In a floor scrubber the suction motor hangs under the floor of the dirty-water tank and draws air down a standpipe; this part holds the pipe's foot and seals pipe, floor and motor against each other. Measured from the floor's underside, all on one vertical axis, the pipe (40 mm outside, 36 bore) ends at 0 inside a 48 mm hole in the 6 mm floor, while the motor's flat top, 137 mm across, lies 5 mm below and has a 36 mm inlet that is 19 mm deep. Suction of 0.1 bar bows the floor by about 3 mm, water with alkaline cleaner stands round the pipe, the air passage must stay at least 28 mm wide, and 2,000 parts are needed a year.

Three joints have to stay tight while the floor moves, so one soft piece makes them all: EPDM, which stands water and alkali, pressed in a rubber mould.

A sleeve fills the gap between pipe and hole. The gap is 4 mm and the sleeve's wall 4.8, so it is squeezed by a sixth. It rises to 16 mm, which leaves 10 mm above the floor for a band clamp. The pipe's end rests on a ledge where the bore narrows to 31 mm.

Below the floor a flange, 90 mm across and 6 thick, fills the 5 mm gap above the motor. To squeeze it to 5 would take over 2 kN (a sixth of about 3 MPa on some 4,500 mm²), and a floor that 0.1 bar bows by 3 mm gives way long before that. The flange is therefore only lightly pressed, and suction can lift it off the motor. It can't be counted on as a seal, so a spigot of 37 mm plugs into the 36 mm inlet. It seals on its side and can slide a little. It reaches 13 mm into the motor, and its last 3 mm taper to 34.8 to find the hole.

Nothing backs the spigot from inside. Its 3 mm wall, squeezed by about 3% round its girth, presses on the inlet with only some 0.16 bar (3 MPa × 3% × 3 mm / 17 mm). That beats the 0.1 bar of suction when new, but EPDM can lose a third of its press or more with age. The spigot should therefore be 38 mm across: it then presses over twice as hard, and still leaves the air some 28.5 mm.

The part in CadQuery (millimetres):

```python
"""Motor seat. Holds the standpipe, and seals with a spigot in the vacuum motor's eye, however the floor bows; the sleeve round the pipe is squeezed by a sixth"""

import cadquery as cq

PIPE_D = 40


def turned(*corners):
    """A profile of (r, z) turned about z."""
    return cq.Workplane("XZ").polyline(corners).close().revolve(360, (0, 0), (0, 1))


r = PIPE_D / 2

result = turned((15.5, -18), (17.4, -18), (18.5, -15), (18.5, -6), (45, -6), (45, 0), (r + 4.4, 0), (r + 4.4, 16), (r - 0.4, 16), (r - 0.4, 0), (15.5, 0))
```
